The tunnel rig's switch cabinet starts as one sheet, 4 mm thick, folded into back, floor and roof. It is 1,340 mm wide, 1,060 mm high and 617 mm deep, and open at both ends. You are to close the ends.

Between your two pieces, 19 mm ahead of the cabinet's rear face, a mounting plate 970 mm high will be welded in. With all its switchgear it weighs about 120 kg. A door frame goes on the front edges. The cabinet must keep out dust and hosed water to IP55, and all cables leave through the back.

The bay leaves 66 mm free beside one end and 105 mm beside the other. Sixty pieces a year.

IP55 is easiest to keep with a wall that has no openings, and nothing here needs one, since the cables go out at the back. Each end is a plain rectangle of S235, 617 mm deep and 1,060 mm high, welded along three edges to the folded sheet.

It is 4 mm thick, like the sheet it meets, so the corner welds join equal edges. Each end carries half the mounting plate, about 600 N, down a weld 970 mm long. That load is trivial for 4 mm. The thickness serves to keep the large panel flat and to take the welds without much distortion.

I add no folded flanges. The mounting plate stiffens the panel near the back and the door frame at the front. Both ends are the same blank.

CAD program (FreeCAD, mm):

```python
"""Cabinet side."""

import FreeCAD as App
import Part
from FreeCAD import Vector

PANEL = (1340, 1060, 4)
CABINET_DEPTH = 617


def make_cabinet_side():
    return Part.makeBox(CABINET_DEPTH, PANEL[2], PANEL[1], Vector(0, -PANEL[2] / 2, 0))


result = make_cabinet_side()
Part.show(result)
```
